A telescopic stand is locked by hand with a nut. This part sits under the nut and grips the sliding tube. Heights are measured from the end of the fixed sleeve on which the part stands.

- The tube is aluminium, 21 mm across, and must be held against 52 N along its length.
- The sleeve's end is a flat ring, 21.8 to 25 mm across. A lug on it is 2.4 mm wide and 1.2 mm high, and reaches from 10.95 to 11.85 mm from the axis. It must keep the part from turning.
- With the nut just tight, its inner cone has a radius of 12.1 mm at a height of 2 mm and 11.1 mm at 6 mm. Below the cone the nut's bore has a radius of at least 12.6 mm.
- The nut can go down 1 mm further.
- Half a turn back, 0.75 mm, must free the tube.
- 30,000 a year, for dry indoor use.

Holding 52 N at a friction of 0.2 takes about 260 N of squeeze, spread round the tube without marking it. I mould a split ring in acetal, which slides well in the nut's cone and springs open again.

The outside follows the nut: its radius falls from 12.6 mm at the foot to 11.35 mm at the top, 5 mm higher. Squeezed on the tube, the bore is 20.96 mm.

The nut's last 1 mm closes the ring by 2 x 0.25 = 0.5 mm on diameter. A 3 mm slit allows about 0.9 mm before its ends meet, so the ring never goes solid first.

A notch for the lug, 2.7 mm wide and 1.5 mm high, lies opposite the slit. There it leaves both halves equally free to close. It clears the lug by 0.3 mm in width and height, so the foot still rests on the sleeve's flat end.

CAD program (FreeCAD, mm):

```python
"""Lower collet. A split cone, drawn as its nut squeezes it on the tube"""

import math

import FreeCAD as App
import Part
from FreeCAD import Vector

DRAFT = 0.6
middle_d = 21
collet_h = 5
collet_taper = 0.25
collet_slit, collet_lug, notch_play = 3, (0.9, 2.4, 1.2), 0.3  # the empty slit lets the collet close by 0.9 on diameter


def turned(*profile):
    """A solid of revolution about z through (r, z) points."""
    # the profile stands at -x, so the seam falls in the slit
    points = [Vector(-r, 0, z) for r, z in profile]
    face = Part.Face(Part.makePolygon(points + points[:1]))
    return face.revolve(Vector(0, 0, 0), Vector(0, 0, 1), 360)


def collet_r(z):
    """The radius of the cone between collet and nut, z above the collet's foot."""
    return middle_d / 2 + 2.1 - collet_taper * z


def channel(x, z, width, height, draft):
    """A channel along x whose sides close in by the draft from z to z + height."""
    wide = width / 2
    narrow = wide - abs(height) * math.tan(math.radians(draft))
    points = [
        Vector(x, -wide, z),
        Vector(x, wide, z),
        Vector(x, narrow, z + height),
        Vector(x, -narrow, z + height),
    ]
    face = Part.Face(Part.makePolygon(points + points[:1]))
    return face.extrude(Vector(middle_d, 0, 0))


r = middle_d / 2 - 0.02
part = turned((r, 0), (collet_r(0), 0), (collet_r(collet_h), collet_h), (r, collet_h))

slit = channel(-middle_d, collet_h, collet_slit, -collet_h, DRAFT)

# the notch for the sleeve's lug lies opposite the slit
notch = channel(0, 0, collet_lug[1] + notch_play, collet_lug[2] + notch_play, 1)

result = part.cut(slit).cut(notch).removeSplitter()
Part.show(result)
```
